When a pipette throws off its tips, this lid takes the push and carries the casing down 4.4 mm. Heights count from the casing's rim, which is 115 x 25 mm with a 1.1 mm wall, bulges 5 mm at the middle of both faces, and has bosses for 2.2 mm tapping screws at x = ±60. A 13 mm neck passes through the centre, and its flange, from 8.0 to 10.5, has four 2.5 x 5.0 mm windows on a radius of 8.45 mm; above them a ring, 16 mm inside and 20.7 mm outside, waits at 19.5 and may stand at any angle, while a nut with a 19.4 mm bore begins at 5.0. Two springs, 6 mm outside and 5.1 mm inside, stand at x = ±27 on seats at -11.9 and lift the lid when compressed to 15.0 mm. The push is 34 N, or 170 N in a jam; steam at 121 °C; 3,000 a year.

The push arrives above the flange and has to reach the casing below it, so four prongs rise through the windows to 19.5 mm. They are 2.1 x 4.6 mm, with 0.2 mm of play all round, and the ring presses them at any angle. In a jam each carries about 43 N, or some 5 MPa.

The prongs stand on a hub 19 mm across and 3 mm high, which spreads their load into the 1.4 mm top and still turns inside the nut. The lid's top is at 4.5 mm, 0.5 mm below the nut.

PP-GF30 suits the steam, and the lid is moulded with its parting at the rim. A skirt reaches 2 mm into the casing with about 0.15 mm of clearance, after the draft of both, and keeps the long, thin walls in line. Pegs 9 mm long and 4.2 mm at the tip hold the springs during assembly. Screws in the two ears, with sunk heads, fix the lid to the casing.

The part in build123d (millimetres):

```python
"""Lid, with the casing's rim at z = 92.5. Its skirt holds the casing's long walls in line. The ring presses on its prongs at any angle."""

from math import radians, tan
from build123d import *

ADD, CUT, KEEP = Mode.ADD, Mode.SUBTRACT, Mode.INTERSECT
UP = (Align.CENTER, Align.CENTER, Align.MIN)
SIDES = (-1, 1)
WALL, DRAFT, RIB_DRAFT, PLAY = 1.4, 1, 0.6, 0.2
CLEAR = 2.5
SPOT = 4.6
BOSS = 4.6
NECK_D = 13
CASING_W, CASING_D, CASING_R, CASING_WALL, CASING_DRAFT = 115, 25, 3, 1.1, 1.5
SEAM_Z = 92.5
LID_TOP = 97
RIB_W, RIB_H, RIB_END, RIB_BEND = 23, 5, 12, 30
EAR_X = 60
EAR_R = 3.7
LID_SEAT = 2.4
LID_HUB_D, LID_HUB_H, PRONGS, PRONG_T, PRONG_W, PRONG_TOP = 19, 3, 4, 2.1, 4.6, 112
SKIRT_W, SKIRT_H, SKIRT_T = 102, 2, 1.1
SPRING_X = 27
SPRING_PEG_D = 4.2
SPRING_PEG_L = 9


def lean(length, angle=RIB_DRAFT):
    return abs(length) * tan(radians(angle))


def pair(*places):
    return [(s * x, z) for x, z in places for s in SIDES]


def posts(places, d, tip, root, mode=ADD, draft=RIB_DRAFT):
    """Drafted bosses or holes along z at each (x, y), d across at the tip."""
    planes = [Plane((x, y, tip), z_dir=(0, 0, root - tip)) for x, y in places]
    add([Solid.make_cone(d / 2, d / 2 + lean(root - tip, draft), abs(root - tip), p) for p in planes], mode=mode)


def holes(places, d, z0, z1, mode=CUT):
    with Locations([(x, y, z0) for x, y in places]):
        Cylinder(d / 2, z1 - z0, align=UP, mode=mode)


def casing_plan(z, inset):
    less = inset + lean(SEAM_Z - z, CASING_DRAFT)
    with BuildSketch(Plane.XY.offset(z)) as plan:
        RectangleRounded(CASING_W - 2 * less, CASING_D - 2 * less, CASING_R - inset)
    return plan.sketch


def rib_plan(z, inset):
    """The bevelled rib on both faces, which runs out toward the bottom."""
    out = RIB_H * (1 - (max(RIB_BEND - z, 0) / (RIB_BEND - RIB_END)) ** 2)
    x, y, bevel = RIB_W / 2 - 0.4 * inset, CASING_D / 2 - lean(SEAM_Z - z, CASING_DRAFT) + out - inset, RIB_H + 1
    with BuildSketch(Plane.XY.offset(z)) as plan:
        Rectangle(2 * (x + bevel), 2 * y)
        chamfer(plan.vertices(), bevel)
        fillet([v for v in plan.vertices() if abs(v.X) < x + 1], 4 - inset)
    return plan.sketch


def ear_plan(inset):
    x, y, tip = CASING_W / 2 - CASING_R + 0.5, CASING_D / 2 - 0.6, EAR_X + EAR_R
    with BuildSketch(Plane.XY.offset(SEAM_Z)) as plan:
        Polygon((x, -y), (tip, -2.6), (tip, 2.6), (x, y), (-x, y), (-tip, 2.6), (-tip, -2.6), (-x, -y), align=None)
        fillet([v for v in plan.vertices() if abs(v.X) > EAR_X], 4)
        if inset:
            offset(amount=-inset)
            Rectangle(2 * EAR_X - BOSS - 1, CASING_D, mode=KEEP)
    return plan.sketch


def lid_plans(inset):
    return casing_plan(SEAM_Z, inset), rib_plan(SEAM_Z, inset), ear_plan(inset)


with BuildPart() as skirt:
    for inset, draft, mode in ((CASING_WALL + PLAY, -DRAFT, ADD), (CASING_WALL + PLAY + SKIRT_T, DRAFT, CUT)):
        for plan in lid_plans(inset)[:2]:
            extrude(Pos(0, 0, -SKIRT_H) * plan, LID_TOP - 1 - SEAM_Z + SKIRT_H, dir=(0, 0, 1), taper=draft, mode=mode)
    Box(SKIRT_W, 2 * CASING_D, 2 * LID_TOP, mode=KEEP)
with BuildPart() as lid:
    for plan in lid_plans(0):
        extrude(plan, LID_TOP - SEAM_Z, dir=(0, 0, 1), taper=DRAFT)
    chamfer(lid.faces().sort_by(Axis.Z)[-1].edges(), 0.5)
    for plan in lid_plans(WALL):
        extrude(plan, LID_TOP - WALL - SEAM_Z, dir=(0, 0, 1), mode=CUT)
    add(skirt.part)
    holes([(0, 0)], LID_HUB_D, LID_TOP, LID_TOP + LID_HUB_H, ADD)  # spreads the prongs' load
    with BuildSketch(Plane.XY.offset(LID_TOP + LID_HUB_H)):
        with PolarLocations(LID_HUB_D / 2, PRONGS):
            Rectangle(2 * PRONG_T, PRONG_W)
        Circle(LID_HUB_D / 2, mode=KEEP)
    extrude(amount=PRONG_TOP - LID_TOP - LID_HUB_H, taper=RIB_DRAFT)
    posts(pair((SPRING_X, 0)), SPRING_PEG_D, LID_TOP - WALL - SPRING_PEG_L, LID_TOP - WALL)  # keep the springs seated during assembly
    posts([(0, 0)], NECK_D + 2 * PLAY, LID_TOP + LID_HUB_H, SEAM_Z, CUT)
    holes(pair((EAR_X, 0)), SPOT, SEAM_Z + LID_SEAT, LID_TOP)
    holes(pair((EAR_X, 0)), CLEAR, SEAM_Z, LID_TOP)

result = lid.part
```
